A quadcopter's four arms are clamped between two plates. This is the lower one, and it also carries the camera's side plates at the nose. Datum: the body's middle, x sideways, y aft, in mm.

- M3 button-head screws pass up through it at (±17.8, ±25.4) and (±5.7, ±16.4).
- At full thrust each arm's root presses down on it with about 100 N near the inner screw.
- Above it, at (±15.25, ±15.25), sit the 5.7 mm heads of the screws that hold the electronics. They must come out from below with this plate in place.
- Two webs, 2.5 mm thick, enter at x = ±19.45 with 12 mm tabs.
- Two camera side plates, 2.5 mm thick, stand at x = ±11.25. Each has a rear tab from y = -61 to -56 and a front tab from y = -66.5 that runs on past the nose. They must not rock fore and aft.
- Landings knock it from below, through the heads of its screws. Yearly need: 400.

Everything this plate joins arrives square to it, so one flat piece does the job: 2.5 mm phenolic laminate, routed, 49 mm wide over the arms and about 36 mm at the nose.

The arm screws get 3.2 mm holes. Under the electronics' screws I open 6.4 mm holes, so the 5.7 mm heads pass straight out.

The camera plates set the nose. Each front slot runs out through the front edge, because its tab continues beyond the plate. Each rear slot locates the side plate. Its round ends are placed so that the tab's square corners reach into them and stop with 0.2 mm of play in all. A slot with its straight part as long as the tab would let it slide further.

Two four-cornered windows lighten the nose behind the side plates. Laminate is more brittle than metal in a hard landing. I accept that for a light plate that needs no tooling and is held by eight screws.

The model, in build123d:

```python
"""Bottom plate."""

import math
from build123d import *

REACH = 117.5  # middle to motor axis: a 235 diagonal
PLATE = 2.5
M3_HOLE = 3.2
POST = (17.8, 25.4)
STACK = 30.5  # standard flight stack pattern, M3
FIT = 0.2  # play of a tab in its slot
BOTTOM_HALF = [(17.5, -71.5, 4.5), (18.5, -37, 8), (24.5, -30, 6), (24.5, 30, 6), (12, 33, 6)]
NOSE_WINDOW = [(3, -50, 1.1), (11.5, -38, 1.1), (7, -34, 1.1), (3, -38, 2)]
NOSE_HOLE_Y, NOSE_HOLE_D = -56, 3
ROOT_SCREW = (-15, 1.3)
STACK_NOTCH = 6.4  # room for the stack screw's head, in the arm and through the bottom plate
WEB_X = 18.2
WEB_TAB = 12
BAY = 20  # standard bay for a 19 mm camera
TOE_END, HEEL = -66.5, (-61, -56)  # tabs in the bottom plate


def outline(corners):
    """A face through corners (x, y, radius), each rounded."""
    spots, arcs = [Vector(c[0], c[1]) for c in corners], []
    for k, (here, corner) in enumerate(zip(spots, corners)):
        back, on = (spots[k - 1] - here).normalized(), (spots[(k + 1) % len(spots)] - here).normalized()
        half, radius = math.acos(back.dot(on)) / 2, corner[2]
        run = radius / math.tan(half)
        arcs.append((here + back * run, here + (back + on).normalized() * radius * (1 / math.sin(half) - 1), here + on * run) if radius else (here,))
    edges = []
    for arc, following in zip(arcs, arcs[1:] + arcs[:1]):
        if len(arc) == 3:
            edges.append(Edge.make_three_point_arc(*arc))
        if (following[0] - arc[-1]).length > 1e-6:
            edges.append(Edge.make_line(arc[-1], following[0]))
    face = Face(Wire(edges))
    return face if face.normal_at().Z > 0 else -face


def flipped(corners):
    return [(-x, y, r) for x, y, r in reversed(corners)]


def whole(half):
    return half + [c for c in flipped(half) if c[0]]


def four(x, y):
    return [(x, -y), (-x, -y), (-x, y), (x, y)]


MOTOR_XY = REACH / math.sqrt(2)
SHANK_ANGLE = math.degrees(math.atan2(MOTOR_XY - POST[1], MOTOR_XY - POST[0]))


def on_shank(along, across=0):
    """A place on the rear left arm, from its standoff; across is toward the centre line."""
    spot = Vector(*POST) + Vector(along, across).rotate(Axis.Z, SHANK_ANGLE)
    return spot.X, spot.Y


POSTS, ROOT_SCREWS, STACK_SCREWS = four(*POST), four(*on_shank(*ROOT_SCREW)), four(STACK / 2, STACK / 2)
WEB_SLOTS = [(side * (WEB_X + PLATE / 2), 0) for side in (1, -1)]
CHEEK_X = (BAY + PLATE) / 2
SLOT_W = PLATE + FIT

# The corners of a cheek's heel reach into the round ends of its slot, and stop there
corner = math.sqrt(SLOT_W ** 2 - PLATE ** 2) / 2
with BuildPart() as plate:
    extrude(outline(whole(BOTTOM_HALF)), PLATE)
    for window in (NOSE_WINDOW, flipped(NOSE_WINDOW)):
        extrude(outline(window), PLATE, mode=Mode.SUBTRACT)
    with BuildSketch():
        with Locations(*POSTS, *ROOT_SCREWS):
            Circle(M3_HOLE / 2)
        with Locations(*STACK_SCREWS):
            Circle(STACK_NOTCH / 2)
        with Locations((0, NOSE_HOLE_Y)):
            Circle(NOSE_HOLE_D / 2)
        with Locations(*WEB_SLOTS):
            SlotCenterToCenter(WEB_TAB + FIT, SLOT_W, rotation=90)
        for x in (CHEEK_X, -CHEEK_X):
            with Locations((x, sum(HEEL) / 2)):
                SlotCenterToCenter(HEEL[1] - HEEL[0] + FIT - 2 * corner, SLOT_W, rotation=90)
            with Locations((x, TOE_END - 5)):
                SlotCenterToCenter(10 + FIT, SLOT_W, rotation=90)
    extrude(amount=PLATE, mode=Mode.SUBTRACT)

result = plate.part
```
